A servo motor's power lead plugs into its rear bracket from above. Three of the four contacts are live. The fourth must earth the bracket, and do so before the others connect.

Seen along the axis, with x across and y up from the motor axis:

- Bracket: a flat rib face with an M3 tapped hole at (12.6, 16.2) and a cast peg, 1.8 mm across, at (8.3, 18.5).
- Earth contact: a socket for a 0.64 mm square post, at x 4.5. Its mouth is at y 21.2, and its centre lies 0.3 mm in front of the rib face.
- Live posts: the nearest at x 1.5; their tips at y 24.4. Their sockets' mouths are level with the earth contact's.
- The contact must not shift when the M3 screw is tightened.
- Plugging is rare; resistance must stay low for years.

One per motor, 20,000 a year.

The socket's centre lies 0.3 mm off the rib, so a flat sheet 0.61 mm thick, lying on the rib, puts its own middle there. No bend is needed, and one press stroke makes the part. Brass conducts well and stamps cleanly; tin keeps the contact surfaces from tarnishing. It needs about 2 µm of nickel beneath it, or zinc from the brass creeps through the tin in the warm motor and raises the resistance.

The post is 0.64 mm wide, cut from the same sheet, so its section is nearly the square that the socket expects. It ends at y 25, which is 0.6 mm above the live tips, and so connects first. Its end is rounded to find the socket.

A 3.2 mm hole takes the screw. A second hole, 1.9 mm across, fits over the peg 5 mm away and stops the lug from turning under the screw's head. The outline wraps both holes and tapers to the post's foot, where 0.35 mm radii ease the corner.

The part in CadQuery (millimetres):

```python
"""Earth lug. A flat lug under the earth screw; its post stands beside the three phase posts, and is longer, so that it makes first."""

from math import cos, radians, sin
import cadquery as cq

EARTH_ANGLE = 52
EARTH_R = 20.5
LUG_SHEET = 0.61
EARTH_PEG = 1.8
EARTH_PEG_ANGLE = 66
EARTH_PEG_R = 20.3
PITCH_UVW = 3
BLADE = 0.64
BLADE_FOOT = 19.5
EARTH_TIP = 25
CONTACT_X = [(k - 1.5) * PITCH_UVW for k in range(4)]  # U, V, W and earth
CONTACT_FROM = 21.2


def polar(r, angle):
    return r * cos(radians(angle)), r * sin(radians(angle))


eye, peg, post = polar(EARTH_R, EARTH_ANGLE), polar(EARTH_PEG_R, EARTH_PEG_ANGLE), CONTACT_X[3]

outline = (
    cq.Sketch()
    .arc(eye, 2.9, 0, 360)
    .arc(peg, 2, 0, 360)
    .arc((post + 0.2, BLADE_FOOT - 0.6), 1, 0, 360)
    .hull()
)
blade = (
    cq.Workplane("XY")
    .center(post, BLADE_FOOT - 0.6)
    .rect(BLADE, 2 * (EARTH_TIP - BLADE_FOOT + 0.6))
    .extrude(LUG_SHEET)
    .intersect(
        cq.Workplane("XY")
        .box(BLADE + 2, EARTH_TIP - BLADE_FOOT + 0.6, LUG_SHEET, centered=(True, False, False))
        .translate((post, BLADE_FOOT - 0.6, 0))
    )
    .edges("|Z and >Y")
    .fillet(0.31)
)
holes = (
    cq.Workplane("XY")
    .moveTo(*eye)
    .circle(3.2 / 2)
    .moveTo(*peg)
    .circle(EARTH_PEG / 2 + 0.05)
    .extrude(LUG_SHEET)
)
lug = (
    cq.Workplane("XY")
    .placeSketch(outline)
    .extrude(LUG_SHEET)
    .union(blade)
    .edges("|Z")
    .filter(
        lambda e: abs(abs(e.Center().x - post) - BLADE / 2) < 0.01
        and BLADE_FOOT < e.Center().y < CONTACT_FROM
    )
    .fillet(0.35)
    .cut(holes)
)

result = lug
```
